Fifteen M12 cap screws of class 12.9 clamp a robot's wrist joint to an aluminium casting (A356-T6, yield about 200 MPa). Each is tightened to 51 kN, and its 18 mm head would sink into the casting. Design what goes between.

The screws are evenly spaced on a 152 mm circle, the first 12 degrees from the casting's centre line, in 13.5 mm holes. Around them the casting has a milled flat from 120 to 176 mm in diameter. The joint reverses all day at up to 5,400 N m, so the preload mustn't settle. The place is open to dust and hosing. 300 a year.

Bare, each head presses on π/4 x (18² - 13.5²) = 111 mm², which is 460 MPa and more than twice what the casting bears. Through 3 mm of steel the load spreads to about 24 mm across, trimmed a little by the ring's edges, or 300 mm²; that brings it to 170 MPa.

One ring for all fifteen screws replaces fifteen loose washers, and can't be left out at a single screw. It is laser-cut from 3 mm S355. Painted all over beforehand, it would miss the need that the preload mustn't settle. Over the 33 mm of casting and ring that they clamp, the screws stretch by only about 0.1 mm, and a coat of 0.05 mm on each face is together as thick as that, so paint that creeps could take much of the preload. Both faces therefore stay bare: the ring goes in unpainted, onto a milled flat that is kept free of paint too, and is painted over against the wet, together with the heads, once the screws are tight. How well the preload lasts still has to be tested. It needs no machining, because both faces are the sheet's own.

The ring runs from 130 to 174 mm in diameter. That leaves 2 mm beside each head and keeps it inside the milled flat. The holes are 13.5 mm, like the casting's.

CAD program (build123d, mm):

```python
"""A5 pressure ring."""

import math
from dataclasses import dataclass
from functools import cache
from build123d import *

CLEARANCE = {3: 3.4, 4: 4.5, 5: 5.5, 6: 6.6, 8: 9, 10: 11, 12: 13.5, 16: 17.5, 20: 22}
CAP_HEAD = {3: (5.5, 2.5), 4: (7, 3), 5: (8.5, 4), 6: (10, 5), 8: (13, 6), 10: (16, 8), 12: (18, 10), 16: (24, 14), 20: (30, 17)}  # ISO 4762: head, key


@dataclass(frozen=True)
class Motor:
    """A servomotor with brake and resolver. Its flange face is z = 0, and its shaft points to +z."""

    rating: str
    square: float
    pilot: float
    circle: float
    screw: tuple  # thread, length
    flange: float
    shaft: tuple  # diameter, end, shoulder
    key: tuple  # width, height over the shaft
    end_screw: int
    rotor: tuple  # diameter, stack length
    frame: float
    length: float
    bearing: tuple  # bore, outside, width
    power_plug: float  # thread of the socket
    brake_discs: int = 1


FAST = Motor("servomotor 18 N m 4000 rpm 600 V, brake 25 N m 24 V, resolver", 126, 110, 130, (8, 30), 12, (24, 40, 5), (8, 3), 6, (70, 108), 182, 242, (30, 55, 13), 23)


@dataclass(frozen=True)
class Reducer:
    """A two-stage cycloidal reducer with its input. The carrier's face is z = 0, and the gears lie toward +z."""

    name: str
    motor: Motor
    carrier: float
    pilot: float
    flange: tuple  # diameter, from z, thickness
    length: float
    race: float  # radial depth of the main bearings
    bore: float
    spigot: float  # how far the carrier enters its link
    pins: int
    gears: tuple  # module, sun teeth, planet teeth, face width
    crank: float
    case_screws: tuple  # thread, length, count, circle
    carrier_screws: tuple
    wall: float  # of the link that the carrier's screws pass
    dowel: float
    spur: tuple = None  # of a hollow one: module, pinion teeth, wheel teeth, face width
    tube: tuple = None  # outside, inside
    ring: float = 0  # of steel, under the heads of the carrier's screws where the link is aluminium
    disc: float = 0  # width of each cycloid disc, where they are wider than usual

    @property
    def seat(self):
        return self.flange[1] + self.flange[2]

    @property
    def crank_circle(self):
        return self.gears[0] * (self.gears[1] + self.gears[2])

    @property
    def throw(self):
        return round(0.3 * self.carrier / self.pins, 1)

    @property
    def planets_at(self):
        return self.length + 2

    @property
    def wheel_at(self):
        return self.planets_at + self.gears[3] + 3

    @property
    def gears_end(self):
        return self.wheel_at + self.spur[3] if self.spur else self.planets_at + self.gears[3]

    @property
    def offset(self):
        return self.spur[0] * (self.spur[1] + self.spur[2]) / 2 if self.spur else 0

    @property
    def through(self):
        """The motor stands on the carrier's side, and its pinion reaches through the reducer."""
        return self.name == "A2"

    @property
    def motor_at(self):
        return -self.wall if self.through else self.gears_end + (PINION_WAIST if self.spur else PINION_NECK) + PINION_WEB + self.motor.shaft[1]

    @property
    def thinning(self):
        """Of the pinion's teeth."""
        return (BACKLASH if self.spur else SUN_BACKLASH) - BACKLASH / 2

    @property
    def ratio(self):
        first = self.pins * self.gears[2] / self.gears[1] + (not self.through)
        return first * self.spur[2] / self.spur[1] if self.spur else first


PINION_NECK = 24
PINION_WAIST = 16
PINION_WEB = 12
BACKLASH, SUN_BACKLASH = 0.25, 0.32  # the bought gears bring half of the first, and the pinions the rest
A5 = Reducer("A5", FAST, 200, 246, (296, 22, 20), 110, 16, 30, 6, 42, (1.5, 18, 63, 14), 25, (10, 45, 18, 272), (12, 50, 15, 152), 30, 8, ring=3, disc=22)  # the long frame


def polar(radius, angle, centre=(0, 0)):
    return centre[0] + radius * math.cos(math.radians(angle)), centre[1] + radius * math.sin(math.radians(angle))


def ring_of(count, circle, first=None):
    """Points on a circle; the first lies half a pitch from +x unless its angle is given."""
    return [polar(circle / 2, (180 / count if first is None else first) + 360 * k / count) for k in range(count)]


def spot(place, x=0.0, y=0.0, z=0.0):
    return tuple((place * Pos(x, y, z)).position)


def way_of(place, x=0.0, y=0.0, z=1.0):
    return tuple(Vector(spot(place, x, y, z)) - Vector(spot(place)))


def outline(points, plane=Plane.XY):
    """A face from its corners (x, y); a third number rounds that corner."""
    corners, ends, edges = [Vector(p[0], p[1]) for p in points], [], []
    for k, (p, here) in enumerate(zip(points, corners)):
        if len(p) < 3:
            ends.append((here, None, here))
            continue
        a, b = (corners[k - 1] - here).normalized(), (corners[(k + 1) % len(points)] - here).normalized()
        half = math.acos(a.dot(b)) / 2
        run = p[2] / math.tan(half)
        ends.append((here + a * run, here + (a + b).normalized() * (p[2] / math.sin(half) - p[2]), here + b * run))
    for (start, middle, end), after in zip(ends, ends[1:] + ends[:1]):
        if middle is not None:
            edges.append(Edge.make_three_point_arc(start, middle, end))
        if (after[0] - end).length > 1e-6:
            edges.append(Edge.make_line(end, after[0]))
    return plane * Face(Wire(edges))


def spin(profile, at=Location(), mode=Mode.ADD):
    """Feature: a half section (r, z) revolved about the z axis of a place."""
    revolve(at * outline(profile, Plane.XZ), Axis(spot(at), way_of(at)), mode=mode)


def band(inner, outer, z0, z1):
    """The half section of a ring, from its diameters."""
    return [(inner / 2, z0), (outer / 2, z0), (outer / 2, z1), (inner / 2, z1)]


@cache
def make_pressure_ring(r):
    """Spreads the screws' preload over the aluminium. It is clamped bare, and painted over once the screws are tight."""
    size, _, count, circle = r.carrier_screws
    width = CAP_HEAD[size][0] + 4
    with BuildPart() as ring:
        spin(band(circle - width, circle + width, 0, r.ring))
        with Locations(*[(x, y, r.ring) for x, y in ring_of(count, circle)]):
            Hole(CLEARANCE[size] / 2, r.ring)
    return ring.part


result = make_pressure_ring(A5)
```
